The hook of a hand-held laboratory pipette is hollowed out from above. This part closes the hollow for good and gives a smooth surface. Datum: the centre of the ball that forms the recess floor; x runs forward, z up.

- Recess floor: ball of radius 17.7 mm.
- Recess outline seen from above: 20.9 × 12.7 mm, corners 4.65 mm, centred at x = 3.
- Hollow inside that outline: 15 × 10.6 mm, centred at x = 1.2.
- A boss in the hollow has a vertical hole at x = 1.2, Ø3.6 mm (+0 / −0.08), with its floor at z = 12.4.
- Goes on from above by hand press, without loose fasteners or glue.
- Wiped with 70 % ethanol; handled daily.
- 30,000 a year.

Polypropylene stands the ethanol and moulds cheaply in a straight-pull tool. The cover is a 1.6 mm shell that follows the ball, with an outer radius of 19.3 mm, so it lies evenly on the recess floor. Its outline is 20.6 × 12.4 mm, which leaves 0.15 mm all round.

One peg holds it. A plain round peg would need a close tolerance to be tight yet pressable. This one has a Ø3.4 mm body with eight small ribs that reach Ø3.7 mm. Only the ribs crush: 0.05 mm a side in a 3.6 mm hole and 0.09 mm in the smallest. The peg's end is chamfered to find the hole and stops 0.4 mm above its floor, so the shell seats first. A core of about 1.5 mm up the peg keeps its wall near 1 mm and limits the sink mark on the visible face.

The part in build123d (millimetres):

```python
"""Hook cover. The ball's centre, the brief's datum, lies at dome_at here, and x runs backward, against the brief's; z is up in both."""

from build123d import *

dome_at, dome_r, cover_t = (-17.6, 0, 105.8), 19.3, 1.6
cover_x, cover_l, cover_w, cover_r = -20.6, 20.6, 12.4, 4.5
peg_d, peg_x, peg_h, peg_ribs = 3.6, -18.8, 118.6, 8
press = 0.1


def profile(*points):
    """Half section of a round piece, from corners (radius, height) or (radius, height, fillet)."""
    with BuildSketch(Plane.XZ) as section:
        Polygon(*[point[:2] for point in points], align=None)
        for r, z, radius in (point for point in points if len(point) > 2):
            fillet(section.vertices().sort_by_distance((r, z))[0], radius)
    return section.sketch


def dome(radius):
    """The ball of which the hook cover is a part."""
    with BuildPart() as ball:
        with Locations(dome_at):
            Sphere(radius, rotation=(90, 0, -90))
    return ball.part


r = (peg_d + press) / 2
with BuildPart() as peg:  # its ribs crush in the handle's boss
    with BuildSketch():
        Circle(peg_d / 2 - 0.1)
        with PolarLocations(r - 0.3, peg_ribs):
            Rectangle(0.7, 0.6)
    extrude(amount=10)
    revolve(profile((r - 1.1, 0), (r - 0.3, 0), (r, 0.3), (r, 10), (r - 1.2, 10)), mode=Mode.INTERSECT)
with BuildPart() as cover:
    with BuildSketch(Plane.XY.offset(dome_at[2])):
        with Locations((cover_x, 0)):
            RectangleRounded(cover_l, cover_w, cover_r)
    extrude(amount=dome_r + 1)
    add(dome(dome_r - cover_t), mode=Mode.SUBTRACT)
    add(peg.part.moved(Location((peg_x, 0, peg_h))) & dome(dome_r - cover_t / 2))
    add(dome(dome_r), mode=Mode.INTERSECT)

result = cover.part
```
